- The sliding jaw of a bench vise, opening 115 mm; 8,000 a year.
- Datum, vise shut: heights from the tunnel floor, lengths from the gripping face, plus towards the user.
- Tunnel: 48.3 mm wide, 46.3 mm high. Its floor runs to +42, its roof from −6 back to −96.
- Jaw plate 125 × 20 × 10 mm, centre at height 101, two M6 screws 70 mm apart.
- Throat: at least 55 mm from the plate's top.
- Lead screw: 16 mm shank at height 25. Its 28 mm thrust washer presses at +53. Inside, a spring 23 mm across and 22 mm long ends on a 28 mm washer at +17.
- Fixed nut round the screw: 28 mm wide, top at height 39, from −36 to −92.
- Load: 10 kN on the plate. Chips must stay off the thread.

The plate sits 76 mm above the screw, so 10 kN bends the slide with 760 N m. An upturned U suits this: it roofs the thread against chips and leaves a 32 mm channel for the nut. At 46 × 46 mm with 7 mm walls, its lower edges see up to about 125 MPa, well within ductile iron.

Jaw and slide are one sand casting, made on its side with a core for the channel. The slide reaches 190 mm behind the face, so about 65 mm is still under the roof at full opening. Only its top, its lower edges and two raised bands, 48 mm across, are milled to run in the tunnel.

The neck stands 18 mm back from the face and meets the slide in an 18 mm radius, which keeps the full 65 mm of throat. The 14 mm front wall takes the screw's thrust round a 17 mm bore and leaves the spring its 22 mm. The plate sits on a milled step.

CAD program (CadQuery, mm):

```python
"""Moving jaw, placed as in the shut vise.

x runs across the jaw, y towards the user and z up. The gripping face is at y = 64, the tunnel floor at z = 47.
"""

from math import radians, tan
import cadquery as cq

DRAFT = 1.5  # degrees; the mould parts on the jaw's middle plane, x = 0
STOCK, FINE_STOCK = 2, 1.6  # on cast faces that are machined
FILLET, EDGE = 3, 2  # inside corners and outside edges of the castings
JAW_W, JAW_Y = 125, 64  # the plates meet at JAW_Y
HEAD_BOTTOM, HEAD_BEVEL, HEAD_TOP = 130, 149, 154
LEDGE, NECK_FRONT, HEAD_BACK = 5, 18, 27  # each from JAW_Y
HORN_BACK = ((22, 152), (43, HEAD_BOTTOM), (54, 100))  # an arc: from JAW_Y, and height
HORN_SIDE = ((58, 24), (33, 50))  # its slant in plan: x, and from JAW_Y
PLATE_T, PLATE_H, PLATE_Z = 10, 20, 148
JAW_SCREW_X, JAW_SCREW_D, JAW_TAP, JAW_DRILL = 35, 6, 12.5, 14.5  # M6
SLIDE_W, SLIDE_BOTTOM, SLIDE_TOP, SLIDE_REAR, SLIDE_FRONT, SLIDE_RAKE = 46, 47, 93, -126, 117, 6
REAR_SKIM = 0.002  # left on the slide until its rear is trimmed together with the bands
BAND_W, BAND_BOTTOM, BAND_BLEND = 48, 80, 2.5
BAND_END, TOP_END = 42, 58  # the milled bands and top end inside the tunnel
CHANNEL_W, THROAT_R, BEAD_R, BEAD_Z = 32, 18, 4, 97
FLARE_X, FLARE_R = 37, 35  # the neck widens from the slide to the head
FRONT_WALL, BORE_D, BORE_MOUTH = 14, 17, 18
SHOULDER_Z = 111
AXIS_Z = 72
SPRING_D = 23
FACE_TOP = BEAD_Z - BEAD_R - 2  # of the slide's milled front


def rear(z, extra=0):
    """The raked rear end of the slide at height z, or a place extra behind it."""
    return SLIDE_REAR - extra + (z - SLIDE_BOTTOM) * tan(radians(SLIDE_RAKE)), z


def band(u0, u1, v0, v1):
    return [(u0, v0), (u1, v0), (u1, v1), (u0, v1)]


def drafted(corners, x, reach=None):
    """Half a casting: its side view as it is at x, drafted from the middle plane out to reach.

    The corners (y, z) run counterclockwise, with (y, z, radius) where an inside one is rounded.
    """
    grown = x * tan(radians(DRAFT))  # the view is this much larger all round on the middle plane
    points = [cq.Vector(*c[:2]) for c in corners]
    middle = []
    for i, point in enumerate(points):
        a = (point - points[i - 1]).normalized()
        b = (points[(i + 1) % len(points)] - point).normalized()
        middle.append(point + cq.Vector(a.y + b.y, -a.x - b.x) * (grown / (1 + a.dot(b))))
    view = cq.Sketch().polygon([*middle, middle[0]])
    for corner, point in zip(corners, middle):
        if len(corner) == 3:
            view = view.vertices(cq.selectors.NearestToPointSelector(point.toTuple())).fillet(corner[2] - grown)
    return cq.Workplane("YZ").placeSketch(view).extrude(reach or x, taper=DRAFT)


def drafted_round(y, z, radius, x, reach):
    """The same for a round view."""
    slope = tan(radians(DRAFT))
    cone = cq.Solid.makeCone(
        radius + x * slope, radius - (reach - x) * slope, reach, cq.Vector(0, y, z), cq.Vector(1, 0, 0)
    )
    return cq.Workplane(obj=cone)


def jaw_head():
    """Half the head behind the jaw plate, as cast."""
    front, back, top = JAW_Y + LEDGE, JAW_Y + HEAD_BACK, HEAD_TOP + STOCK
    view = [(back, HEAD_BOTTOM), (back, HEAD_BEVEL), (back - 3, top), (front, top), (front, HEAD_BOTTOM)]
    return drafted(view, JAW_W / 2).faces(">X").edges().fillet(1)


def horn():
    """Half the jaw on its neck and slide."""
    x, reach = SLIDE_W / 2, HORN_SIDE[0][0]
    bottom, top, front, neck_y = SLIDE_BOTTOM - STOCK, SLIDE_TOP - 1, SLIDE_FRONT + FINE_STOCK, JAW_Y + NECK_FRONT
    slide = drafted(
        [rear(bottom, REAR_SKIM), (front, bottom), (front, BEAD_Z), (neck_y + 5, HEAD_BEVEL), (neck_y, HEAD_BEVEL),
         (neck_y, top, THROAT_R), rear(top, REAR_SKIM)],
        x, reach,
    )
    bead = drafted_round(SLIDE_FRONT - 0.5, BEAD_Z, BEAD_R, x, reach)

    arc = cq.Edge.makeThreePointArc(*[cq.Vector(0, JAW_Y + d, z) for d, z in HORN_BACK])
    center = arc.arcCenter()
    horn_top, horn_bottom = HORN_BACK[0][1], HORN_BACK[2][1]
    back = drafted_round(center.y, center.z, arc.radius(), x, reach).intersect(
        cq.Workplane("XY")
        .box(2 * JAW_W, JAW_W, horn_top - horn_bottom, centered=(True, False, False))
        .translate((0, neck_y + 2, horn_bottom))
    )

    # gusset under the ledge
    gusset = drafted(
        [(neck_y + 4, HEAD_BOTTOM + 2), (neck_y - 6, HEAD_BOTTOM + 2), (neck_y, HEAD_BOTTOM - 4, 5),
         (neck_y + 4, HEAD_BOTTOM - 20)],
        x, reach,
    )

    hollow = (
        cq.Workplane("XZ")
        .polyline([(x, 0), (x, SHOULDER_Z - 3), (FLARE_X, HEAD_BOTTOM - 1), (JAW_W, HEAD_BOTTOM + 3), (JAW_W, 0)])
        .close()
        .extrude(2 * JAW_W, both=True)
        .edges(cq.selectors.NearestToPointSelector((x, 0, SHOULDER_Z - 3)))
        .fillet(FLARE_R)
        .edges(cq.selectors.NearestToPointSelector((FLARE_X, 0, HEAD_BOTTOM - 1)))
        .fillet(FILLET)
    )
    slant = [(side, JAW_Y + d) for side, d in HORN_SIDE]
    corner = (
        cq.Workplane("XY", origin=(0, 0, HEAD_BOTTOM))
        .polyline([*slant, (JAW_W, slant[1][1]), (JAW_W, slant[0][1])])
        .close()
        .extrude(HEAD_TOP - HEAD_BOTTOM, both=True)
    )

    neck = slide.union(back).union(bead).union(gusset).cut(hollow).cut(corner)
    crest = cq.selectors.BoxSelector((1, neck_y + 8, SHOULDER_Z - 5), (reach - 1, SLIDE_FRONT + 3, HEAD_BEVEL))
    neck = neck.edges(crest).edges("not |Y").fillet(1.5)

    behind_head = cq.selectors.BoxSelector(
        (1, JAW_Y + HEAD_BACK - 0.5, HEAD_BOTTOM + 1), (reach, JAW_Y + HEAD_BACK + 2, HEAD_BEVEL - 0.5)
    )
    return neck.union(jaw_head()).edges(behind_head).fillet(FILLET)


def jaw_casting():
    """The moving jaw with its machining stock, before the channel is cored."""
    x, top = SLIDE_W / 2, SLIDE_TOP + FINE_STOCK
    # the guide runs out behind the slide, so that its blend goes right round the corner
    guide = drafted(
        [rear(BAND_BOTTOM, 10), (BAND_END, BAND_BOTTOM), (BAND_END, top), rear(top, 10)], x, BAND_W / 2 + FINE_STOCK
    )
    pad = drafted(band(0, TOP_END, SLIDE_TOP - STOCK, top), x)
    under_guide = cq.selectors.BoxSelector(
        (x - 1, SLIDE_REAR / 2, BAND_BOTTOM - 1), (x + 1, 0, BAND_BOTTOM + 1)
    )
    before_rear = drafted([rear(0), (2 * JAW_W, 0), (2 * JAW_W, 2 * JAW_W), rear(2 * JAW_W)], x, JAW_W)
    return (
        horn()
        .edges(cq.selectors.NearestToPointSelector((x, *rear(AXIS_Z))))
        .fillet(1.5)
        .union(guide)
        .edges(under_guide)
        .fillet(BAND_BLEND)
        .intersect(before_rear)
        .union(pad)
        .mirror("YZ", union=True)
    )


def jaw_core():
    """The channel round the lead screw, with prints below and behind."""
    slot = (
        cq.Workplane("XZ")
        .slot2D(2 * AXIS_Z + CHANNEL_W, CHANNEL_W, 90)
        .extrude(2 * JAW_W, both=True)
    )
    return (
        drafted(
            band(SLIDE_REAR - 25, SLIDE_FRONT - FRONT_WALL, SLIDE_BOTTOM - 20, SLIDE_TOP), SPRING_D / 2, CHANNEL_W
        )
        .intersect(slot)
        .faces(">Y")
        .edges()
        .filter(lambda e: e.Center().x > CHANNEL_W / 2 - 6)
        .fillet(EDGE)
        .mirror("YZ", union=True)
    )


jaw = jaw_casting().cut(jaw_core())
jaw = jaw.cut(
    cq.Workplane("XY").box(2 * JAW_W, 4 * JAW_W, SLIDE_BOTTOM, centered=(True, True, False))
)

# the head's top, the step for the plate, and two tapped holes
jaw = jaw.cut(
    cq.Workplane("XY")
    .box(2 * JAW_W, 3 * HEAD_BACK, PLATE_H, centered=(True, True, False))
    .translate((0, JAW_Y, HEAD_TOP))
)
jaw = jaw.cut(cq.Workplane("XY").box(2 * JAW_W, 2 * PLATE_T, PLATE_H).translate((0, JAW_Y, PLATE_Z)))
screws = [(-JAW_SCREW_X, 0), (JAW_SCREW_X, 0)]
jaw = (
    jaw.copyWorkplane(cq.Workplane("XZ", origin=(0, JAW_Y + PLATE_T, PLATE_Z)))
    .pushPoints(screws)
    .hole(JAW_SCREW_D, JAW_TAP)
    .pushPoints(screws)
    .hole(JAW_SCREW_D - 1, JAW_DRILL)
)

# milled top and side bands
jaw = jaw.cut(
    cq.Workplane("XZ", origin=(0, TOP_END + STOCK, 0))
    .polyline([
        (-BAND_W, BAND_BOTTOM - 2 * STOCK), (-BAND_W / 2, BAND_BOTTOM - 2 * STOCK),
        (-BAND_W / 2, SLIDE_TOP), (BAND_W / 2, SLIDE_TOP),
        (BAND_W / 2, BAND_BOTTOM - 2 * STOCK), (BAND_W, BAND_BOTTOM - 2 * STOCK),
        (BAND_W, BEAD_Z), (-BAND_W, BEAD_Z),
    ])
    .close()
    .extrude(2 * JAW_W)
)
jaw = jaw.cut(
    cq.Workplane("XY")
    .box(2 * BAND_W, 5, FACE_TOP, centered=(True, False, False))
    .translate((0, SLIDE_FRONT, 0))
)
jaw = jaw.copyWorkplane(cq.Workplane("ZX", origin=(0, SLIDE_FRONT, AXIS_Z))).cskHole(
    BORE_D, BORE_MOUTH, 90, FRONT_WALL + 1
)

result = jaw
```
